This is the top housing of a crane's control handle, with the emergency stop on its front. Heights are from the upper face of the handle's steel top plate.
- Top plate: 86 mm across, 13 mm thick, with four M4 threads on a 75 mm circle, at 45° to the front. It carries the load; the housing hangs on it.
- Above: a fixed cover starts at +4.5 mm, and the handle turns under it.
- Below: a middle housing, 123 × 113 mm, meets this one at −52 mm. Four M4 screws come up through it at (±41, ±36) mm, each in a 7.2 mm spigot 2 mm high.
- Inside: a load cell 34 mm across on the axis, and a sensor 12 mm across, 26 mm off it.
- Stop button: 16 mm panel type, clamps up to 8 mm, centred at −29 mm.
- It gets knocked and gripped. 120 a year.

At 120 a year a mould wouldn't pay, and the shape has bosses and pockets on several sides. Laser-sintered PA12 needs no tool, is tough enough for knocks, and can be painted.

The shell runs from −52 to +3 mm, which leaves 1.5 mm under the fixed cover. It is 121 mm wide at the bottom and narrows to 102 mm, with walls of 3 mm at the sides and 2.8 mm at front and back. The top plate sits in an 86.6 mm pocket on a 4 mm floor, and screws from below hold the shell to it. A 66 mm opening in the floor passes load cell and sensor.

Four 11 mm pillars run into the corners. Each has an 8 mm pocket for the middle housing's spigot, which lines the two up, and above it a threaded insert, because the screws will be undone for service.

The button's seat is 5 mm thick, within its clamping range. Round it the surface is sunk 0.9 mm, which leaves 1.8 mm of wall below the floor.

The model, in CadQuery:

```python
"""Upper shell."""

import math
import cadquery as cq

CLEAR = {3: 3.4, 4: 4.5, 5: 5.5, 6: 6.6, 8: 9, 10: 11, 16: 18}  # clearance holes
INSERT_L = 6
WALL = 3
PLATE_D = 86
PLATE_T = 13
PLATE_PCD = 75
HEAD_ASPECT, HEAD_SIDE_R, HEAD_CORNER = 0.92, 240, 0.24
UPPER_ROWS = ((-52, 121), (-34, 119), (-16, 117), (-6, 111), (3, 102))  # height, width
PILLARS = (82, 72)
PILLAR_D = 11
STOP_Z, STOP_FACE, STOP_D, STOP_PANEL = -29, 55.5, 25, (66, 36, 1)
SENSOR_X = 26
SENSOR_D = 12


def corners(width, height):
    return [(i * width / 2, j * height / 2) for i in (-1, 1) for j in (-1, 1)]


def head_outline(width, z):
    """Four crowned sides with round corners."""
    half_x, half_y = width / 2, width / 2 * HEAD_ASPECT
    corner_r = HEAD_CORNER * width
    # the side arcs are centred on (-a, 0) and (0, -b), and mirrored
    a, b = HEAD_SIDE_R - half_x, HEAD_SIDE_R - half_y
    span = math.hypot(a, b)
    reach = math.sqrt((HEAD_SIDE_R - corner_r) ** 2 - span**2 / 4)
    ux, uy = b / span, a / span
    cx, cy = reach * ux - a / 2, reach * uy - b / 2  # centre of the corner arc
    k = HEAD_SIDE_R / (HEAD_SIDE_R - corner_r)
    px, py = k * (cx + a) - a, k * cy  # end of the side arc
    qx, qy = k * cx, k * (cy + b) - b  # end of the front or back arc
    mx, my = cx + corner_r * ux, cy + corner_r * uy
    return (
        cq.Workplane("XY", origin=(0, 0, z))
        .moveTo(px, -py)
        .threePointArc((half_x, 0), (px, py))
        .threePointArc((mx, my), (qx, qy))
        .threePointArc((0, half_y), (-qx, qy))
        .threePointArc((-mx, my), (-px, py))
        .threePointArc((-half_x, 0), (-px, -py))
        .threePointArc((-mx, -my), (-qx, -qy))
        .threePointArc((0, -half_y), (qx, -qy))
        .threePointArc((mx, -my), (px, -py))
        .close()
        .val()
    )


def head_body(rows, wall=0):
    outlines = [head_outline(width - 2 * wall, z) for z, width in rows]
    return cq.Workplane(obj=cq.Solid.makeLoft(outlines))


PILLAR_AT = corners(*PILLARS)
HEAD_FLOOR = -PLATE_T - 4
BAND_TOP = UPPER_ROWS[0][0]
SPIGOT_H = 2
SPIGOT_POCKET = 8


def pillar_set(rows, bottom, top):
    """Four screw pillars, each running into its corner of the shell."""
    pillars = cq.Workplane("XY", origin=(0, 0, bottom))
    for x, y in PILLAR_AT:
        pillars = pillars.moveTo(1.1 * x, 1.1 * y).slot2D(
            0.2 * math.hypot(x, y) + PILLAR_D, PILLAR_D, math.degrees(math.atan2(y, x))
        )
    return pillars.extrude(top - bottom).intersect(head_body(rows, 1))


room = head_body(UPPER_ROWS, WALL).cut(
    cq.Workplane("XY", origin=(0, 0, HEAD_FLOOR)).rect(2 * PLATE_D, 2 * PLATE_D).extrude(PLATE_D)
)
panel = (
    cq.Workplane("XZ", origin=(0, 0, STOP_Z))
    .rect(*STOP_PANEL[:2])
    .extrude(STOP_FACE + WALL)
    .edges("|Y")
    .fillet(8)
    .cut(head_body(UPPER_ROWS, STOP_PANEL[2]))
)
plate_seat = (
    cq.Workplane("XY", origin=(0, 0, -PLATE_T)).circle(PLATE_D / 2 + 0.3).extrude(2 * PLATE_T)
)
floor_holes = (
    cq.Workplane("XY", origin=(0, 0, BAND_TOP))
    .circle(SENSOR_X + SENSOR_D / 2 + 1)
    .polarArray(PLATE_PCD / 2, 45, 360, 4)
    .circle(CLEAR[4] / 2)
    .extrude(-BAND_TOP)
)
spigot_pockets = (
    cq.Workplane("XY", origin=(0, 0, BAND_TOP))
    .pushPoints(PILLAR_AT)
    .circle(SPIGOT_POCKET / 2)
    .extrude(SPIGOT_H + 0.3)
)
# holes for heat-set inserts
insert_seats = (
    cq.Workplane("XY", origin=(0, 0, BAND_TOP + SPIGOT_H + 0.3))
    .pushPoints(PILLAR_AT)
    .circle((4 + 1) / 2)
    .extrude(INSERT_L + 2)
)
stop_place = cq.Workplane("XZ", origin=(0, -STOP_FACE, STOP_Z))

shell = (
    head_body(UPPER_ROWS)
    .cut(room)
    .cut(panel)  # sunk round the stop button
    .union(pillar_set(UPPER_ROWS, BAND_TOP, HEAD_FLOOR))
    .cut(plate_seat)
    .cut(floor_holes)
    .cut(spigot_pockets)
    .cut(insert_seats)
    .union(stop_place.circle(STOP_D / 2).extrude(-(WALL + 2)))
    .cut(cq.Workplane("XZ", origin=(0, -STOP_FACE, STOP_Z)).circle(8.2).extrude(-(WALL + 2)))
)

result = shell
```
